- Surrounds a thermal cycler's sample block, keeps moist air and spills from the cold modules below, and leaves room for the skirts of sample plates.
- Datum: block centre, top of the circuit board on which the frame stands.
- Block: flange 112 x 76 mm with its top at 5.9 mm, then a pedestal 105.8 x 69.8 mm. A cut-out 2.4 mm thick sits on the flange's right end. Block temperature is 0 to 105 °C.
- Seals: a sponge on the flange works at 2 mm, one on the board at 2.7 mm. They push the frame up with about 48 and 90 N (50 kPa on 960 and 1,790 mm²).
- Above: a foam seal, outside 158 x 114 mm and 5 mm wide, rests on the frame. It works at 3.2 mm under a deck at 18.1 mm.
- Plates: skirt 127.76 x 85.48 mm, hanging down round the block.
- M3 screws go down at (±46, ±61.5) mm. The housing opening is 170 x 140 mm.
- Wiped with ethanol. 1,500 a year.

Three seals meet here at three heights, beside metal at 105 °C. Glass-filled PPS stays stiff at that temperature and withstands ethanol, and moulding forms all the steps in one piece.

Four posts stand directly on the board. They, and not the screws' tightness, set how far the sponges are squeezed. Screw heads sit in recesses outside the upper seal.

A channel, 135 x 97 mm outside, takes the plate's skirt with 3.6 mm to spare at each end. Its floor is at 4.7 mm. On the inner side a ridge rises 5.2 mm above the floor and holds spilt liquid back from the block. The ridge leaves room for a skirt up to 2.9 mm thick.

A 2 mm lip runs inward from the ridge over the block's flange and presses the sponge. It stays 0.4 mm from the pedestal, so the frame never carries the block. Under the lip I leave 2.7 mm at the flange's ends, enough for the 2.4 mm cut-out, but only 0.3 mm at front and rear.

The model, in build123d:

```python
"""Block frame. The top of the circuit board, the brief's datum, is at z = 170.1."""

import math
from build123d import *

def tan(a): return math.tan(math.radians(a))


def both(*spots): return [(s * x, y) for x, y in spots for s in (1, -1)]


WALL = 2.8
DRAFT = 0.6
COVE = 1.2
DECK = 191
COLUMNS = 12
ROWS = 8
PITCH = 9
BLOCK = (112, 76)
BLOCK_Z = 172.5
POST_D = 6.5
FLANGE_T = 3.5
SINK_TOP = 168
LINER_T, BOARD_T, BLOCK_SEAL, SINK_SEAL, DECK_SEAL = 0.5, 1.6, (3, 2), (4, 2.7), (5, 3.2)  # seals free and fitted
POCKET, FRAME, FRAME_T, FRAME_TOP = (135, 97), (160, 136), 2, DECK - WALL - DECK_SEAL[1]
FRAME_SCREWS = both((46, -61.5), (46, 61.5))


def post(x, y, d, z0, z1, draft=DRAFT):
    """A boss or hole, d across at z0 and wider by its draft at z1."""
    return Solid.make_cone(d / 2, d / 2 + abs(z1 - z0) * tan(draft), abs(z1 - z0), Plane((x, y, z0), z_dir=(0, 0, z1 - z0)))


def slab(w, l, r, z0, z1, draft=DRAFT, at=(0, 0)):
    """A rounded block, w x l at z0 and wider by its draft at z1."""
    with BuildPart() as block:
        with BuildSketch(Plane((*at, z0))):
            RectangleRounded(w, l, r)
        if draft:
            more = abs(z1 - z0) * tan(draft)
            with BuildSketch(Plane((*at, z1))):
                RectangleRounded(w + 2 * more, l + 2 * more, r + more)
            loft(ruled=True)
        else:
            extrude(amount=z1 - z0)
    return block.part


PEDESTAL = PITCH * (COLUMNS - 1) + POST_D + 0.3, PITCH * (ROWS - 1) + POST_D + 0.3, POST_D / 2 + 0.15
STACK_BOARD_Z = SINK_TOP + LINER_T
BOARD_TOP, FLANGE_Z = STACK_BOARD_Z + BOARD_T, BLOCK_Z + FLANGE_T
FRAME_FOOT, LIP_Z = BOARD_TOP + SINK_SEAL[1], FLANGE_Z + BLOCK_SEAL[1]
RIDGE, RIDGE_T = (BLOCK[0] + 5.4, BLOCK[1] + 0.6), 1.5

(w, l), t = POCKET, FRAME_T
with BuildPart() as frame:
    add(slab(*FRAME, 6, FRAME_TOP - t, FRAME_TOP, 0))
    add(slab(w + 2 * t, l + 2 * t, 7.5, FRAME_FOOT, FRAME_TOP - 1))
    add([post(x, y, 10, BOARD_TOP, FRAME_TOP - 1) for x, y in FRAME_SCREWS])
    fillet(frame.faces().filter_by(Plane.XY).sort_by(Axis.Z)[-2].inner_wires().edges(), t / 2)
    add([slab(1.2, 8, 0.3, FRAME_FOOT, FRAME_TOP - 1, at=(x, y - math.copysign(8, y))) for x, y in FRAME_SCREWS])
    add(slab(w, l, 5.5, FRAME_FOOT + t, FRAME_TOP), mode=Mode.SUBTRACT)
    add(slab(RIDGE[0] + 2 * RIDGE_T, RIDGE[1] + 2 * RIDGE_T, 3 + RIDGE_T, LIP_Z + t, FRAME_FOOT + 1))
    fillet(frame.edges().filter_by_position(Axis.Z, FRAME_FOOT + t - 0.1, FRAME_FOOT + t + 0.1), t / 2)
    fillet(frame.edges().sort_by_distance((w / 2, 0, FRAME_TOP))[0], COVE)
    add(slab(*RIDGE, 3, LIP_Z, FRAME_FOOT), mode=Mode.SUBTRACT)
    add([post(x, y, 6.4, BOARD_TOP + t, FRAME_TOP) for x, y in FRAME_SCREWS], mode=Mode.SUBTRACT)
    with BuildSketch(Plane.XY.offset(BOARD_TOP)):
        RectangleRounded(PEDESTAL[0] + 0.8, PEDESTAL[1] + 0.8, PEDESTAL[2] + 0.4)
        with Locations(FRAME_SCREWS):
            Circle(1.8)
    extrude(amount=FRAME_TOP - BOARD_TOP, mode=Mode.SUBTRACT)

result = frame.part
```
